The back of a desk robot's round body; customers lift the robot by it. Datum: waist axis, heights above the table.

- Skin radius: 13 at height 12.2, 25.8 at 22, 30.7 at 41, 27.5 at 59.5, 20.5 at 72.
- Front shell meets it at y 0, with tongues 1.2 long, 1.05 to 1.8 under the skin, at heights 15 to 43.5 and on the shoulders.
- Waist post 22 mm, with a groove of 19.8 mm from height 11.5 to 14. The shell stands on a washer at 12 and must lift the 0.1 kg base.
- Frame faces: y 1.6 at (±21.5, 42.5) and (±16.2, 21.5); y 6.2 at (0, 60.5). 2 mm screws from behind pass there into the front shell.
- Speaker 23 mm, 4.8 deep, at height 38, facing back, with a 1 mm foam gasket pressed to 0.7. Its clamp has 1.7 mm screws at x ±15.8.
- Openings: neck, to x ±11.2 and y 9.8; side covers 21.6 x 24.4 at height 57.9. Nape trim with pegs at (±3.2, 67).
- Falls from 75 cm; 60,000 a year.

Falls decide the material: polycarbonate, 1.8 mm thick. It is moulded with the pull straight back from the seam, so every boss and screw well lies along y.

At the bottom the opening is 20.1 mm wide. It runs in the post's groove and reaches 0.95 mm under the 22 mm shoulder along its half, which lifts the base without a further part.

Five wells of 4.2 mm sink the screw heads. Each ends on a 1.3 mm floor that bears on the frame. A rebate takes the front shell's tongues, and two ribs reach 2 mm under the front shell's shoulders, so the seam can step neither way there. At the flanks the tongues only keep the front shell's edge from stepping out; a squeeze can still press it in, as no rib stands behind it. Each flank needs one too, at height 35: 2.5 mm deep, reaching 2 mm under the front shell, and added after the rebate is cut, which would otherwise thin it.

The speaker faces a ring seat, with a boss at each side for its clamp. Nineteen holes of 1.4 mm let the sound out. The nape trim lies in a shallow recess with two peg holes.

CAD program (build123d, mm):

```python
"""Rear torso shell."""

import functools
import math
from build123d import *

SHOULDER_Z = 63.5
NECK_Z = 85
WALL = 1.8
RIB = 1.2
DRAFT = 1
EDGE_LEAN = 3
PLAY = 0.1
LIP, LIP_DEEP = 1.2, 1.05  # tongue at the shells' seams: its length, and how deep it lies under the skin
SMALL_PILOT = 1.3
SMALL_BOSS = 3.8
LARGE_CLEAR = 2.3
LARGE_WELL = 4.2
WELL_FLOOR = 1.3
SERVO_W = 9
BASE_TOP = 11
POST_GROOVE_D = 19.8
TORSO = ((9, 12), (13, 12.2), (19.5, 15.3), (25.8, 22.3), (29.6, 31.5), (30.7, 41), (29.5, 52), (27.5, 59.5), (25.1, 66.3),
         (23, 70), (20.5, 71.8), (17.5, 72.6), (13, 73), (8, 73.1))
COLLAR = (11.2, 9.8)  # half sizes of the neck's opening, which is widest at the seam
TORSO_LIP, SHOULDER_LIP, FINGER_X = (15, 43.5), (18, 20.6), 13.5  # tongues at the flanks (heights) and on the shoulders (widths)
TORSO_SCREWS = [(x * s, z) for s in (-1, 1) for x, z in ((21.5, 42.5), (16.2, 21.5))]
CHEST_SCREW = (0, 60.5)  # draws chest and back onto the frame between the shoulder servos
TRIM_SUNK = 0.75
CHEST = ((4.7, 29), (4.7, 46), (4.7, 59), (5.0, 63.5), (6.0, 66.2), (7.8, 68.5), (11, 70.4), (14.4, 71.3), (17.3, 71.7))
NAPE = ((7, 69), *CHEST[-3:])
NAPE_PEGS = [(-3.2, 67), (3.2, 67)]
PEG_D = 1.8
PEG_PAD_D = 4.2
SIDE_Z, SIDE_HALF = 57.9, (10.8, 12.2)
SPEAKER_D = 23
SPEAKER_Z = 38
SPEAKER_SEAT = 24
SPEAKER_H = 4.8
GASKET_T = 1
GASKET_SQUEEZE = 0.3
SPEAKER_FACE = SPEAKER_SEAT - GASKET_T + GASKET_SQUEEZE
CLAMP_SPAN = 15.8
SOUND_D, SOUND_PITCH = 1.4, 3.4
FRAME_WALL = 1.3
FRAME_FLANGE = 1.6
FLOAT = 0.4  # waist and shoulder servos float on their splines, so that the frame's bearings take every load but the torque
POCKET_DEEP = SERVO_W / 2 + FLOAT
FRAME_BACK = POCKET_DEEP + FRAME_WALL
NECK_FOOT = 69.8
NECK_TOP = 81
NECK_CORNER = 3


def tan(degrees):
    return math.tan(math.radians(degrees))


def across(y, way=-1):
    """The upright plane at y. It looks to the front (way -1) or to the back (way 1)."""
    return Plane((0, y, 0), x_dir=(-way, 0, 0), z_dir=(0, way, 0))


def pin(start, way, d, length, draft=0):
    """A round boss or hole, d across at its start, widening by the draft."""
    plane = Plane(start, z_dir=way)
    return Solid.make_cone(d / 2, d / 2 + length * tan(draft), length, plane) if draft else Solid.make_cylinder(d / 2, length, plane)


def pins_y(points, y, length, d, draft=0):
    return [pin((x, y, z), (0, math.copysign(1, length), 0), d, abs(length), draft) for x, z in points]


def pins_z(points, z, length, d, draft=0):
    return [pin((x, y, z), (0, 0, math.copysign(1, length)), d, abs(length), draft) for x, y in points]


def block(x, y, z):
    """A box between two values on each axis."""
    return Solid.make_box(*(abs(b - a) for a, b in (x, y, z)), Plane(tuple(min(v) for v in (x, y, z))))


def wedge(plane, u, v, length, draft=DRAFT):
    """A rectangle on the plane, drawn along its normal and narrowing by the draft."""
    def ring(w):
        d = w * tan(draft)
        corners = ((min(u) + d, min(v) + d), (max(u) - d, min(v) + d), (max(u) - d, max(v) - d), (min(u) + d, max(v) - d))
        return Wire.make_polygon([plane.from_local_coords((a, b, w)) for a, b in corners])
    return Solid.make_loft([ring(0), ring(length)], ruled=True)


def wedge_y(x, z, y, length, draft=DRAFT):
    way = 1 if length > 0 else -1
    return wedge(across(y, way), [-way * v for v in x], z, abs(length), draft)


def inset(curve, by, count):
    """Points that lie to the left of a curve in the XY plane."""
    return [curve.position_at(k / count) + Vector(0, 0, 1).cross(curve.tangent_at(k / count)) * by for k in range(count + 1)]


@functools.cache
def profile(outline, depth):
    """A turned body's outline, depth under its skin, in the XY plane."""
    ways = [Vector(1, 0 if outline[0][0] == 0 else 0.02), Vector(-1, 0 if outline[-1][0] == 0 else 0.02)]
    points = inset(Edge.make_spline([Vector(p) for p in outline], ways, scale=False), depth, 36)
    return Edge.make_spline([Vector(round(p.X, 3), p.Y) for p in points], ways, scale=False)


def ends(curve):
    return [Vector(v) for v in curve.vertices().sort_by(Axis.Y)]


def meridian(outline, depth):
    """Half of the body's section, out to that depth."""
    curve = profile(outline, depth)
    a, b = ends(curve)
    corners = [b, *(Vector(0, p.Y) for p in (b, a) if p.X > 1e-6), a]
    return Face(Wire([curve, *(Edge.make_line(p, q) for p, q in zip(corners, corners[1:]))]))


def band(outline, outer, inner):
    """The part of that section between two depths."""
    a, b = profile(outline, outer), profile(outline, inner)
    return Face(Wire([a, b, *(Edge.make_line(p, q) for p, q in zip(ends(a), ends(b)))]))


def turned(section, side, arc):
    """A section turned through arc degrees, about the front (side -1), the back (1) or +x (0)."""
    return Solid.revolve((Plane.XZ * section).rotate(Axis.Z, 90 * side - arc / 2), arc, Axis.Z)


@functools.cache
def skin(outline, depth, side, arc=180):
    return turned(meridian(outline, depth), side, arc)


def layer(outline, outer, inner, side, arc=180):
    return turned(band(outline, outer, inner), side, arc)


def seam(outline, outer, inner, y, length, lead_in=0):
    """The section between two depths, on both sides of the axis, drawn from y along +y; inner may be None. Its outer face may end in a lead-in."""
    face = across(y) * (meridian(outline, outer) if inner is None else band(outline, outer, inner))
    half = Solid.extrude(face, (0, length - lead_in, 0))
    if lead_in:
        tip = [across(y + length - back) * band(outline, outer + lead_in - back, inner) for back in (lead_in, 0)]
        half = half + Solid.make_loft([section.outer_wire() for section in tip], ruled=True)
    return Compound(half.fuse(half.mirror(Plane.YZ)).solids())


def surface_y(outline, depth, x, z):
    """How far before or behind the axis the surface lies at x, z."""
    curve, low, high = profile(outline, depth), 0, 1
    while high - low > 1e-4:
        low, high = ((low + high) / 2, high) if (curve @ ((low + high) / 2)).Y < z else (low, (low + high) / 2)
    r = (curve @ low).X
    return math.sqrt(r * r - x * x)


def rings(pitch, count, centre_z):
    """Sound holes: one in the middle, and count rings of 6, 12 and so on."""
    return [(0, centre_z)] + [(k * pitch * math.cos(math.pi * i / 3 / k), centre_z + k * pitch * math.sin(math.pi * i / 3 / k)) for k in range(1, count + 1) for i in range(6 * k)]


def one(part):
    solids = part.part.solids()
    assert len(solids) == 1
    return solids[0]


def trim_outline(edge, side, grow):
    """A mint panel's outline, drawn along y from the seam outward with draft. edge is its right half, from below."""
    def ring(y, by):
        points = [Vector(p.X + by, y, p.Y - by) for p in inset(Edge.make_spline([Vector(p) for p in edge]), 0, 24)]
        left = [Vector(-p.X, y, p.Z) for p in points]
        low, tip = points[0], points[-1]
        top = [tip, tip + Vector(0, 0, 4), left[-1] + Vector(0, 0, 4), left[-1]]
        return Wire([Edge.make_spline(points), *(Edge.make_line(p, q) for p, q in zip(top, top[1:])), Edge.make_spline(left[::-1]),
                     Edge.make_three_point_arc(left[0], (0, y, edge[0][1] - min(edge[0][0], 4.6) - 2 * by), low)])
    return Solid.make_loft([ring(side * y, grow + (y - 12) * tan(0.6)) for y in (-1, 34)], ruled=True)


def side_oval(s, grow=0):
    """The side panel's outline, drawn outward with draft."""
    def ring(x, by):
        return Wire([Edge.make_ellipse(SIDE_HALF[1] + by, SIDE_HALF[0] + by, Plane((s * x, 0, SIDE_Z), x_dir=(0, 0, -1), z_dir=(1, 0, 0)))])
    return Solid.make_loft([ring(15, grow + 0.15), ring(33, grow - 0.15)], ruled=True)


def collar_opening(side):
    with BuildPart() as part:
        with BuildSketch(Plane.XY.offset(NECK_FOOT - 1)) as plan:
            Polygon(*((x * (COLLAR[0] - y * tan(EDGE_LEAN)), side * y) for x, y in ((-1, -1), (1, -1), (1, COLLAR[1]), (-1, COLLAR[1]))[::side]), align=None)
            fillet(plan.vertices().group_by(Axis.Y)[-1 if side > 0 else 0], NECK_CORNER)
        extrude(amount=10, dir=(0, 0, 1))
    return one(part)


def torso_openings(side):
    return [side_oval(-1, PLAY), side_oval(1, PLAY), collar_opening(side), pins_z([(0, 0)], BASE_TOP - 1, 6, POST_GROOVE_D + 0.3)[0]]


def peg_seats(pegs):
    """Where each peg's head bears inside the shell."""
    return [(x, z, min(surface_y(TORSO, WALL, x, z + dz) for dz in (-PEG_PAD_D / 2, PEG_PAD_D / 2)) - 0.2) for x, z in pegs]


def well_bores(points, floor, grow=0):
    return pins_y(points, floor + WELL_FLOOR - grow, 35, LARGE_WELL + 2 * grow, 0.6)


def torso_shell(side, edge, pegs, inside):
    with BuildPart() as part:
        add(skin(TORSO, 0, side))
        add(skin(TORSO, WALL, side), mode=Mode.SUBTRACT)
        with BuildPart(mode=Mode.PRIVATE) as bosses:
            add(inside)
            for x, z, y in peg_seats(pegs):
                add(pins_y([(x, z)], side * y, side * 6, PEG_PAD_D, 2))
            add(skin(TORSO, WALL - 0.5, side, 200), mode=Mode.INTERSECT)
        add(bosses.part)
        add(layer(TORSO, -1, TRIM_SUNK, side, 200) & trim_outline(edge, side, PLAY), mode=Mode.SUBTRACT)
        add(pins_y(pegs, side * 10, side * 25, PEG_D + 0.2), mode=Mode.SUBTRACT)
    return one(part)


def torso_lip(outer, inner, length, grow, lead_in=0):
    """The tongue, or its rebate, at both flanks and on both shoulders."""
    ring = seam(TORSO, outer, inner, 0, length, lead_in)
    spans = [block((-40, 40), (-5, 5), (TORSO_LIP[0] - grow, TORSO_LIP[1] + grow)),
             *(block((s * (SHOULDER_LIP[0] - grow), s * (SHOULDER_LIP[1] + 4 * grow)), (-5, 5), (SHOULDER_Z, NECK_Z)) for s in (-1, 1))]
    return [solid for span in spans for solid in (ring & span).solids()]


def torso_fingers():
    """Ribs of the rear shell that reach under the front shell's shoulders: with the tongue, they keep the seam flush both ways there."""
    ribs = [wedge_y((s * FINGER_X - RIB / 2, s * FINGER_X + RIB / 2), (NECK_FOOT + 0.1, NECK_TOP), -2, 20, -0.6) for s in (-1, 1)]
    return [rib & room for rib in ribs for room in (skin(TORSO, WALL - 0.5, 1), seam(TORSO, WALL + 0.05, None, -2, 2))]


CLAMP_SCREWS = [(-CLAMP_SPAN, SPEAKER_Z), (CLAMP_SPAN, SPEAKER_Z)]
CLAMP_Y = SPEAKER_FACE - SPEAKER_H
TORSO_WELLS = ((TORSO_SCREWS, FRAME_FLANGE), ([CHEST_SCREW], FRAME_BACK))

centre = [(0, SPEAKER_Z)]
wells = [well for points, floor in TORSO_WELLS for well in pins_y(points, floor, 30, LARGE_WELL + 2 * 1.1, 0.6)]
with BuildPart() as seat:
    add(pins_y(centre, SPEAKER_SEAT - 2.5, 10, SPEAKER_D + 0.3 + 2 * RIB, DRAFT))
    add(pins_y(centre, SPEAKER_SEAT, -3, SPEAKER_D + 0.2, DRAFT), mode=Mode.SUBTRACT)
    add(pins_y(centre, SPEAKER_SEAT + 10, -11, SPEAKER_D - 3.6, DRAFT), mode=Mode.SUBTRACT)
with BuildPart() as part:
    add(torso_shell(1, NAPE, NAPE_PEGS, [seat.part, *wells, *pins_y(CLAMP_SCREWS, CLAMP_Y, 12, SMALL_BOSS, DRAFT)]))
    add(torso_fingers())
    add(torso_lip(LIP_DEEP - 0.05, WALL + 1, LIP + 0.15, 0.2), mode=Mode.SUBTRACT)
    for points, floor in TORSO_WELLS:
        add(well_bores(points, floor), mode=Mode.SUBTRACT)
        add(pins_y(points, floor, 2, LARGE_CLEAR), mode=Mode.SUBTRACT)
    add(pins_y(CLAMP_SCREWS, CLAMP_Y, 4.6, SMALL_PILOT), mode=Mode.SUBTRACT)
    add(pins_y(rings(SOUND_PITCH, 2, SPEAKER_Z), SPEAKER_SEAT, 10, SOUND_D), mode=Mode.SUBTRACT)
    add(torso_openings(1), mode=Mode.SUBTRACT)

result = one(part)
```
